A plug-in power supply must lock by itself when pushed home, hold a 50 N pull, and release with a sideways thumb push of 20 N at most. 10,000 a year.

Datum: x from the case's left edge, y = 0 at its outer face, positive inward, z = 0 at mid-height.

- Case pocket, 16 mm high: seat at x = 93.35 with M2 threads at y = 59 and 67; its end is at y = 73. From y = 55 outward the floor drops to x = 92.8.
- Bay wall: face at x = 96.4, 0.8 mm thick, with a window from y = 5 to 12, 10 mm high.
- Thumb tab: its slot opens inward at x = 87, y = −8.2, and is 9.5 mm deep, 15.3 mm high and 1.1 mm wide, narrowing to 0.9. A ledge 1.7 mm inside the mouth, on the low-x side, has a recess 0.55 mm deep and 6 mm high behind it. The tab must not slide off.

Seat, catch and thumb tab lie in three planes, and one bent leaf can join them. I use hard stainless 301, 15 × 0.8 mm, from a progressive die, with bends of 3.2 mm inner radius so that the strip doesn't crack.

From its two screws the leaf cranks out 2.25 mm to lie on the bay wall. Without the crank the catch would end about 1 mm short of the wall.

The catch is a tongue 7 mm wide, freed by a U-shaped slot and bent out 13°. It reaches 1.16 mm into the window, and the wall's edge cams it in on the way home. A pull acts outboard of the leaf's seat, so it turns the catch deeper. It gives 50 N × 3 mm / 1.6 mm³ = 94 MPa at the root.

The thumb moves the tab about 3.5 mm before the leaf meets the pocket's floor. At 1.1 N/mm that takes 4 N plus preload. A leaf that only touches the wall has no preload: when the case shifts by its 0.4 mm of play, such a leaf stands off the wall and its catch reaches only 0.76 mm into the window. So the crank's second bend, at y = 34, is 6° where the first is 8°, and the free leaf, which the program draws, stands 1 mm beyond the wall's face at the catch. The wall springs it back, and the catch keeps over 1 mm of reach when the case shifts. That preload adds about 2 N to the push, which makes 6 N of the 20 N allowed. The root then bears 6 N × 69 mm / 1.6 mm³ = 259 MPa, and hard 301 yields only above 900 MPa.

A small barb near the leaf's end springs behind the tab's ledge.

CAD program (CadQuery, mm):

```python
"""Supply latch."""

import math

import cadquery as cq

PLAY = 0.4                                     # sliding play a side
LATCH_T = 0.8
LEAF_R = 4
LEAF_SLOT = 1
SUPPLY_W = 96
LATCH_X = 93.75
LATCH_H = 15
LATCH_SCREWS = (59, 67)
CATCH_X, CRANK = SUPPLY_W + PLAY - LATCH_T / 2, (50, 34)   # the leaf is cranked out to the bay's wall
LEAN = 2                                       # the free leaf leans out from the crank's second bend, and the wall springs it back
CATCH_ROOT, CATCH_L, CATCH_ANGLE, CATCH_W = 11, 5.2, 13, 7
THUMB_X = 87
THUMB_Y = -8.2
THUMB_L = 11
THUMB_DEPTH = THUMB_L - 1.5
HOOK_ROOT, HOOK_L, HOOK_ANGLE, HOOK_W = 2.2, 5.4, 5.5, 4.5   # barb that holds the thumb tab, from the leaf's tip


def turned(point, about, angle):
    a = math.radians(angle)
    dx, dy = point[0] - about[0], point[1] - about[1]
    return (about[0] + dx * math.cos(a) - dy * math.sin(a),
            about[1] + dx * math.sin(a) + dy * math.cos(a))


def span(middle, width):
    return middle - width / 2, middle + width / 2


def block(x, y, z):
    size = x[1] - x[0], y[1] - y[0], z[1] - z[0]
    return cq.Workplane("XY").box(*size, centered=False).translate((x[0], y[0], z[0]))


def strip(points, width, t, r):
    """Sheet of thickness t, bent at an inner radius r; points give its middle line, seen along z."""
    points = [cq.Vector(*p) for p in points]
    ways = [(b - a).normalized() for a, b in zip(points, points[1:])]
    normals = [cq.Vector(-w.y, w.x, 0) for w in ways]
    radius = r + t / 2

    # the middle line's ends, and each bend's start, middle and end, with the normals there
    stations = [(points[0], normals[0])]
    for i in range(1, len(points) - 1):
        before, after = ways[i - 1], ways[i]
        turn = before.cross(after).z
        reach = radius * abs(turn) / (1 + before.dot(after))
        start, end = points[i] - before * reach, points[i] + after * reach
        normal = (normals[i - 1] + normals[i]).normalized()
        to_centre = math.copysign(radius, turn)
        middle = start + normals[i - 1] * to_centre - normal * to_centre
        stations += [(start, normals[i - 1]), (middle, normal), (end, normals[i])]
    stations.append((points[-1], normals[-1]))

    left = [(p + n * (t / 2)).toTuple()[:2] for p, n in stations]
    right = [(p - n * (t / 2)).toTuple()[:2] for p, n in reversed(stations)]

    outline = cq.Workplane("XY", origin=(0, 0, -width / 2)).moveTo(*left[0])
    for side in (left, right):
        if side is right:
            outline = outline.lineTo(*side[0])
        for i in range(1, len(side) - 1, 3):
            outline = outline.lineTo(*side[i]).threePointArc(side[i + 1], side[i + 2])
        outline = outline.lineTo(*side[-1])
    return outline.close().extrude(width)


def tongue(leaf, x, root, length, angle, width, t):
    """A barb in a leaf that runs along y: freed by a U-shaped slot, and bent toward +x by angle."""
    tip = turned((x, root - length), (x, root), angle)
    slot = block(span(x, 2 * t), (root - length - LEAF_SLOT, root + 0.8), span(0, width + 2 * LEAF_SLOT))
    return leaf.cut(slot).union(strip([(x, root + 1), (x, root), tip], width, t, LEAF_R * t))


knee, tip, r = THUMB_Y + 3.7, THUMB_Y - THUMB_DEPTH, LEAF_R * LATCH_T
root = tip + HOOK_ROOT
hook = turned((THUMB_X, root + HOOK_L), (THUMB_X, root), HOOK_ANGLE)     # barb that keeps the release tab on

# the leaf is built along y, with its seat turned back; turning the whole then squares the seat and leans the leaf
bend = CATCH_X, CRANK[1]
seat = [turned((LATCH_X, y), bend, -LEAN) for y in (LATCH_SCREWS[1] + 5, CRANK[0])]
latch = strip(
    [*seat, bend, (CATCH_X, knee), (THUMB_X, knee), (THUMB_X, tip)],
    LATCH_H, LATCH_T, r,
)
latch = tongue(latch, CATCH_X, CATCH_ROOT, CATCH_L, CATCH_ANGLE, CATCH_W, LATCH_T)
latch = latch.cut(block(span(THUMB_X, 1), (root - 0.6, root + HOOK_L + LEAF_SLOT), span(0, HOOK_W + 2 * LEAF_SLOT)))
latch = latch.union(strip([(THUMB_X, tip + 1), (THUMB_X, root), hook], HOOK_W, LATCH_T, r))
latch = latch.rotate((*bend, 0), (*bend, 1), LEAN)

screws = (
    cq.Workplane("YZ", origin=(LATCH_X - LATCH_T / 2, 0, 0))
    .pushPoints([(y, 0) for y in LATCH_SCREWS])
    .circle(2.2 / 2)
    .extrude(LATCH_T)
)
result = latch.cut(screws)
```
